A motor controller on a spraying drone sits in a metal box under a flat, thin lid. Something must seal the joint against mist and wash water.

- Box rim: 102 × 60 mm outside, wall 2.2 mm. Part of one end is a connector body set flush in sealant.
- Lid: 102 mm long and 74 mm wide over its screw lugs, 1 mm thick, so it cannot press hard between screws.
- Six screws, 32.5 mm each side of the middle line, at 9, 56 and 93 mm from the connector end.
- Round each screw the box has a collar 5.2 mm across and 1 mm high, on which the lid seats.
- The seal must take up small steps at the connector, and the lid may be opened for repair.
- Quantity: 240,000 a year.

The collars fix a 1 mm gap, so the seal's thickness sets its squeeze. Closed-cell foam 1.5 mm thick is pressed by a third. It follows the step at the connector and needs little force, which suits a 1 mm lid. Solid rubber squeezed that far would bow the lid between screws.

The shape is flat, so it is die-cut from sheet. The outside follows the lid, lugs included, which makes it easy to lay in place. The window is 96 × 54 mm and leaves a 3 mm band over the 2.2 mm wall.

The holes are 5.3 mm, just over the collars, so the collars locate the gasket and no foam is trapped under the lid's seats. About 2.8 mm of foam remains between each hole and the window. The screws thus lie outside the seal, and water along a thread does not reach the board.

CAD program (build123d, mm):

```python
"""Controller gasket."""

from functools import cache
from math import radians, tan
from build123d import *

Z = Vector(0, 0, 1)
SIDES = (1, -1)
ADD = Mode.ADD
CUT = Mode.SUBTRACT


def rect(x0, x1, y0, y1):
    return [(x0, y0), (x1, y0), (x1, y1), (x0, y1)]


def outline(plane, points, r=0):
    """A sketch through corners (x, y) or (x, y, radius); r rounds those that have no radius of their own."""
    with BuildSketch(plane) as sketch:
        turn = sum(a[0] * b[1] - b[0] * a[1] for a, b in zip(points, points[1:] + points[:1]))
        Polygon(*[p[:2] for p in (points if turn > 0 else points[::-1])], align=None)
        for p in points:
            if radius := (p[2] if len(p) > 2 else r):
                fillet(sketch.vertices().sort_by_distance((*p[:2], 0))[0], radius)
    return sketch.sketch


def pad(plane, points, height, taper=0, r=0, mode=ADD):
    """An extruded outline, which narrows by taper degrees away from its plane."""
    with BuildPart() as body:
        extrude(outline(Plane.XY, points, r), height)
        if taper:
            walls = [f for f in body.faces() if abs(f.normal_at().Z) < 0.5]
            draft(walls, Plane.XY, taper if height > 0 else -taper)
    add(plane.location * body.part, mode=mode)


def boss(at, d, height, way=Z, taper=0, mode=ADD):
    """A round boss that stands on a point."""
    top = d / 2 - height * tan(radians(taper))
    with BuildPart() as body:
        foot = (Align.CENTER, Align.CENTER, Align.MIN)
        Cone(d / 2, top, height, align=foot) if taper else Cylinder(d / 2, height, align=foot)
    add(Plane(at, z_dir=way).location * body.part, mode=mode)


def hole(at, d, depth, way=-Z, taper=0):
    boss(at, d, depth, way, taper, CUT)


ESC_L = 102
ESC_W = 60
ESC_SCREW_X = -56
ESC_LID_SCREWS = [(x, side * 32.5) for x in (-9, -93, ESC_SCREW_X) for side in SIDES]
ESC_GASKET_T = 1.5
ESC_GASKET_HOLE = 5.3
ESC_LID_SIDE = [(0, 37, 4), (-13, 37, 2), (-17, 30, 2), (ESC_SCREW_X + 8, 30, 2), (ESC_SCREW_X + 4, 37, 2), (ESC_SCREW_X - 4, 37, 2), (ESC_SCREW_X - 8, 30, 2),
                (17 - ESC_L, 30, 2), (13 - ESC_L, 37, 2), (-ESC_L, 37, 4)]
ESC_LID = ESC_LID_SIDE + [(x, -y, r) for x, y, r in reversed(ESC_LID_SIDE)]
ESC_GASKET_IN = [(x, y, 2) for x, y in rect(3 - ESC_L, -3, 3 - ESC_W / 2, ESC_W / 2 - 3)]


@cache
def make_controller_gasket():
    with BuildPart() as gasket:
        pad(Plane.XY, ESC_LID, ESC_GASKET_T)
        pad(Plane.XY, ESC_GASKET_IN, ESC_GASKET_T, mode=CUT)
        for x, y in ESC_LID_SCREWS:
            hole((x, y, 0), ESC_GASKET_HOLE, ESC_GASKET_T, Z)
    return gasket.part


result = make_controller_gasket()
```
